- One pin between two oven doors that hang one above the other: it bears the upper door and guides the top of the lower one. Each swings by itself.
- Datum: the top face of the fixed hinge plate, on the pivot's axis, in mm. The plate is 5 thick, with a reamed 10 hole.
- Door bushes: oil-soaked bronze, 10 bore, 16 long, flange 22.
- The upper door's bush starts 14.25 above the datum, the lower door's 8.25 below it.
- The upper door is lowered on from above.
- Each door weighs an estimated 26 kg: 26 x 9.81 = 255 N. With its centre 349 from the pivot and its bushes 618 apart, each bush also takes 255 x 349 / 618 = 144 N sideways.
- Laboratory air, no regular greasing.
- 300 a year.

Turned from 304 bar, which stays bright without a coating that the bushes would rub off.

A 22 mm collar, 14.25 mm high, fills the space between plate and upper bush. It matches the bush's flange, so the door rests on about 250 mm², at 1 MPa.

The seat in the plate is 10.04 mm, a press fit of 0.04 mm in the 10 mm hole. Both journals are 9.94 mm. That gives 0.06 mm of play in the bushes, and lets the lower journal pass through the plate before the seat bites. The pin goes in from above until its collar stops it.

The upper journal is 14 mm long. The lower one reaches 14.5 mm below the plate, of which 11 mm lie in the bush. Their tips are chamfered by 1 mm to find the bushes.

The highest bending is just under the collar: 144 x 22.25 = 3200 N mm on 99 mm³, or 32 MPa.

The part in FreeCAD (millimetres):

```python
"""Middle pin. Origin on the pivot's axis, on the hinge plate's underside; the brief's datum, the plate's top face, is at z = 5."""

import FreeCAD as App
import Part
from FreeCAD import Vector

T = 1.5
EASE = 0.5  # chamfer on turned edges
LEVELS = (774, 1430)  # middles of the lower and the upper chamber
DOOR_H = 632
TRAY_GAP = 0.75  # on each side between pan and skin, for two coats and the folds' tolerance
PAN_Z = DOOR_H / 2 - T - TRAY_GAP
PIN_D = 10
PIN_IN = 14
BUSH_FLANGE = 3
HINGE_T = 5
MIDDLE_HINGE_Z = LEVELS[0] + DOOR_H / 2 + BUSH_FLANGE + 1
MIDDLE_COLLAR = LEVELS[1] - PAN_Z - BUSH_FLANGE - MIDDLE_HINGE_Z - HINGE_T
PIN_COLLAR = 22
PRESS, PLAY = 0.04, 0.06  # interference of a pressed pin; play of a running one


def turned(profile):
    """Revolves a closed profile of (diameter, z) about Z."""
    points = [Vector(d / 2, 0, z) for d, z in profile]
    half = Part.Face(Part.makePolygon(points + points[:1]))
    return half.revolve(Vector(0, 0, 0), Vector(0, 0, 1), 360)


def journal(root, way):
    """The profile of a pin's running end, from its root to its tip."""
    d, tip = PIN_D - PLAY, root + way * PIN_IN
    return [(d, root), (d, tip - way), (d - 2, tip), (0, tip)]


def collar(height):
    """The profile of a pin from its seat in the plate to its upper tip; the door rests on the collar."""
    top, land = HINGE_T + height, PIN_COLLAR - 2 * EASE
    return [(PIN_D + PRESS, HINGE_T), (land, HINGE_T), (PIN_COLLAR, HINGE_T + EASE), (PIN_COLLAR, top - EASE), (land, top), *journal(top, 1)]


pin = turned([*journal(-0.5, -1)[::-1], (PIN_D + PRESS, 0), *collar(MIDDLE_COLLAR)])

result = pin
Part.show(result)
```
